- Frame of a 2 kW servo motor: it holds the stator, joins the two end pieces and sheds about 90 W of winding heat to 40 °C air. Distances run from its front end, on the motor's axis.
- Steel stator, 114 mm (+0.065/−0.04) by 100 long, from 19 to 119 mm; it enters from the rear. Peak torque 28.6 N m, frame at 95 °C.
- End pieces 150 mm apart, with 5 mm long spigots of 111.99 mm (front) and 114.99 mm (rear), each with an O-ring.
- Four M5 tie bolts run past at 66.5 mm radius, 31° from horizontal and every 90°.
- M8 mounting screws with 13 mm heads, on a 145 mm circle at 45°, are driven from behind the front end piece.
- A terminal pedestal with a gasket under its rim, earthed through its feet, sits on top, 65 mm above the axis: M3 screws on a 29.4 mm square and four feet, 29.4 mm apart lengthwise and 38.5 mm across, all centred at 129 mm. Under it are three power leads from behind the stator, an M4 earth screw at 106.5 mm and a 5 mm pin at 117 mm that clocks the stator.
- 6,000 a year.

Fins, bolt ways and a constant section all run lengthwise, so I extrude this in 6063-T6 and bore it in one chucking. The stator seat is 113.8 mm, shrunk on hot. At the tightest fit the hoop stress is 70,000 × 0.265/113.8 = 163 MPa, just under yield, so the fin grooves follow a 62 mm radius and leave about 4.8 mm of wall. They get deeper, up to 11 mm, away from the middle of each side.

The front bore is 112 mm, which leaves a 0.9 mm shoulder for the stator to stop on. The rear bore is 115 mm so that the stator passes freely.

The bolt ways are ovals of 7.4 × 6.4 mm, to pass M5 at an extrusion's tolerance. Each lies to one side of its corner, and the corner is cut back to clear the mounting screws' heads by 1.6 mm.

A 16 × 19 mm window passes the leads. The M3 holes are blind, so they don't leak. Shallow spot faces give bare metal for earthing.

The part in build123d (millimetres):

```python
"""Housing, built about Z from its front end at z = 0, with Y up.

The values named _AT are distances from the motor's mounting face, which lies FLANGE_T = 14 mm ahead of that end.
"""

from functools import cache
from math import cos, radians, sin, sqrt, tan
from build123d import *

PITCH = {2: 0.4, 2.5: 0.45, 3: 0.5, 4: 0.7, 5: 0.8}
FRAME = 130
HALF = FRAME / 2
FLANGE_T = 14
TIE_R = 66.5
TIE_ANGLE = 31
HOUSING_L = 150
ARM, NOTCH = 39.5, 51.5  # half width of the cross's arms, and where the corner's slope meets them
FIN_FIRST, FIN_PITCH, FIN_GAP, FINS_ABOVE, FINS_BELOW = 8.6, 6.4, 3.8, 5, 3
FIN_ROOT_R, FIN_DEEPEST = 62, 11  # the wall under the grooves carries the shrink fit
FLUTE_R, FLUTE_PITCH, FLUTE_FIRST, FLUTES, BOSS_FLUTES = 0.6, 2.25, 25.2, 6, 5
FINE_R, FINE_PITCH, FINE_FLUTES = 0.4, 1.5, 10
FRONT_BORE, REAR_BORE, REAR_BORE_L, EXTRUDED_BORE = 112, 115, 28, 110
SHRINK_FIT = 0.2  # goes on at 220 C, and still grips the smallest stator with the frame at 110 C
TIE_VOID_L, TIE_VOID_W = 7.4, 6.4  # oval ways that pass the tie bolts at the extrusion's tolerance
WINDOW_AT, WINDOW_L, WINDOW_W, WINDOW_R = 150.5, 16, 19, 6
EARTH_AT = 120.5
EARTH_LAND_D, FOOT_LAND_D, LAND_DEPTH = 9, 5, 0.2  # spot faces, kept free of paint, under the earth lug and the pedestal's feet
POWER_AT = 143
SHELL_HOLES = 29.4
FOOT_SPAN = 38.5
STACK_AT = 33
STATOR_D = 114
LOCK_PIN_D = 5
LOCK_AT = 131


def polar(r, angle):
    return r * cos(radians(angle)), r * sin(radians(angle))


def outline(points, plane=Plane.XY):
    """A closed sketch through (x, y) or (x, y, corner radius)."""
    with BuildSketch(plane) as sketch:
        corners = [p[:2] for p in points]
        area = sum(a[0] * b[1] - b[0] * a[1] for a, b in zip(corners, corners[1:] + corners[:1]))
        Polygon(*(corners if area > 0 else corners[::-1]), align=None)
        for radius in sorted({p[2] for p in points if len(p) > 2}):
            spots = [Vector(p[:2]) for p in points if p[2:] == (radius,)]
            fillet([v for v in sketch.vertices() if any((Vector(v) - s).length < 1e-4 for s in spots)], radius)
    return sketch.sketch


def section(points):
    """Half the section of a round piece, through (radius, z)."""
    return outline(points, Plane.XZ)


def tap_drill_depth(size, depth):
    return depth + 2 * PITCH[size]


@cache
def tapped_hole(size, depth):
    """The room of a blind tapped hole that runs down from z = 0."""
    core, floor = (size - PITCH[size]) / 2, tap_drill_depth(size, depth)
    with BuildPart() as hole:
        revolve(section([(0, 0), (size / 2, 0), (size / 2, -depth), (core, -depth), (core, -floor), (0, -floor - core * tan(radians(20)))]), Axis.Z)
    return hole.part


TIE_HOLES = [polar(TIE_R, TIE_ANGLE + 90 * k) for k in range(4)]
SHELL_SCREWS = [(i * SHELL_HOLES / 2, j * SHELL_HOLES / 2) for i, j in ((-1, -1), (1, -1), (1, 1), (-1, 1))]
FEET = [(i * SHELL_HOLES / 2, j * FOOT_SPAN / 2) for i, j in ((-1, -1), (1, -1), (1, 1), (-1, 1))]
PEDESTAL_TAP = 6.5


def cross_points(boss_corner, fin_corner, root):
    """The outline that housing and rear bracket share."""
    quarter = [(HALF, -ARM, fin_corner), (HALF, ARM, boss_corner), (NOTCH, ARM, root), (ARM, NOTCH, root)]
    return [(x * c - y * s, x * s + y * c, r) for c, s in ((1, 0), (0, 1), (-1, 0), (0, -1)) for x, y, r in quarter]


@cache
def housing_profile():
    """The extruded section: a pinwheel of four bolt bosses, finned at the sides and flat above and below."""
    side = []
    for y in [-FIN_FIRST - k * FIN_PITCH for k in reversed(range(FINS_ABOVE))] + [FIN_FIRST + k * FIN_PITCH for k in range(FINS_BELOW)]:
        root, low, high = max(sqrt(FIN_ROOT_R ** 2 - y ** 2), HALF - FIN_DEEPEST), y - FIN_GAP / 2, y + FIN_GAP / 2
        side += [(HALF, low, 0.8), (root, low, 1.5), (root, high, 1.5), (HALF, high, 0.8)]
    corners = cross_points(2, 1.2, 0.5)
    half = [corners[0], *side, *corners[1:8]]
    flutes = [FLUTE_FIRST + k * FLUTE_PITCH for k in range(FLUTES)]
    with BuildSketch() as profile:
        add(outline(half + [(-x, -y, r) for x, y, r in half]))
        with PolarLocations(0, 4):
            with Locations(*[(HALF, y) for y in flutes], *[(NOTCH + (k + 0.6) * FLUTE_PITCH, ARM) for k in range(BOSS_FLUTES)]):
                Circle(FLUTE_R, mode=Mode.SUBTRACT)
        with PolarLocations(HALF, 2, 90):
            with Locations(*[(0, -y) for y in flutes]):
                Circle(FLUTE_R, mode=Mode.SUBTRACT)
        with PolarLocations((ARM + NOTCH) / sqrt(2) + FINE_R / 4, 4, 45):
            with GridLocations(0, FINE_PITCH, 1, FINE_FLUTES):
                Circle(FINE_R, mode=Mode.SUBTRACT)
        Circle(EXTRUDED_BORE / 2, mode=Mode.SUBTRACT)
        with PolarLocations(0, 4):
            with Locations(TIE_HOLES[0]):
                SlotOverall(TIE_VOID_L, TIE_VOID_W, mode=Mode.SUBTRACT)
    return profile.sketch


STATOR_SEAT_R = (STATOR_D - SHRINK_FIT) / 2
HOUSING_BORE = [(REAR_BORE / 2 + 0.4, HOUSING_L), (REAR_BORE / 2, HOUSING_L - 1), (REAR_BORE / 2, HOUSING_L - REAR_BORE_L),
                (STATOR_SEAT_R, HOUSING_L - REAR_BORE_L - 2), (STATOR_SEAT_R, STACK_AT - FLANGE_T), (FRONT_BORE / 2, STACK_AT - FLANGE_T),
                (FRONT_BORE / 2, 1), (FRONT_BORE / 2 + 0.4, 0)]

top = Plane((0, HALF, -FLANGE_T), x_dir=(0, 0, 1), z_dir=(0, 1, 0))
with BuildPart() as housing:
    extrude(housing_profile(), HOUSING_L)
    revolve(section([(0, HOUSING_L), *HOUSING_BORE, (0, 0)]), Axis.Z, mode=Mode.SUBTRACT)
    with BuildSketch(top):
        with Locations((WINDOW_AT, 0)):
            RectangleRounded(WINDOW_L, WINDOW_W, WINDOW_R)
    extrude(amount=-HALF / 2, mode=Mode.SUBTRACT)
    with Locations(*[top.location * Pos(POWER_AT + x, y) for x, y in SHELL_SCREWS]):
        add(tapped_hole(3, PEDESTAL_TAP), mode=Mode.SUBTRACT)
    for station, d in ((LOCK_AT, LOCK_PIN_D), (EARTH_AT, 4)):  # both lie inside the pedestal's gasket
        with Locations(top.location * Pos(station, 0)):
            Hole(d / 2, HALF / 2)
    with BuildSketch(top):
        with Locations((EARTH_AT, 0)):
            Circle(EARTH_LAND_D / 2)
        with Locations(*[(POWER_AT + x, y) for x, y in FEET]):
            Circle(FOOT_LAND_D / 2)
    extrude(amount=-LAND_DEPTH, mode=Mode.SUBTRACT)

result = housing.part
```
